The part carries a cutting machine's operator console and leads its cables up from the deck. It stands between two steel plates whose facing surfaces are 79 mm apart; both have a 42 mm cable hole on the post's axis. An 11 mm and an 8 mm cable pass through. Measured from the lower of the two surfaces, a person may push the console's top sideways with 300 N at a height of 605 mm. Iron dust is everywhere and must stay away from the cables. Sixty are needed a year.

A closed tube does both jobs: it resists a push from any side and shields the cables, which an open bracket wouldn't. The bore matches the plates' 42 mm holes, so no step inside can chafe a cable, and both cables pass with plenty of room. A 4 mm wall makes it a 50 mm tube. At its foot the push gives 300 x 605 = 181500 N mm; over a section modulus of 6160 mm³ that is 29 MPa, an eighth of what S235 yields at, so the post also feels firm under the hand. S235 welds to both plates without preparation. The piece is sawn square from stock tube to 79 mm and deburred at both ends, inside too, since a saw's burr would cut the cables as they are drawn through. It needs no other work, and is powder coated once the plates are on.

The model, in CadQuery:

```python
"""Console post."""

import cadquery as cq

TRUCK_Z = 256
TRUCK_H = 249
POST_D = 50
POST_WALL = 4
CONSOLE_Z = 600
POST_T = 8
POST_L = CONSOLE_Z - TRUCK_Z - TRUCK_H - 2 * POST_T

result = (
    cq.Workplane("XY")
    .circle(POST_D / 2)
    .circle(POST_D / 2 - POST_WALL)
    .extrude(POST_L)
)
```
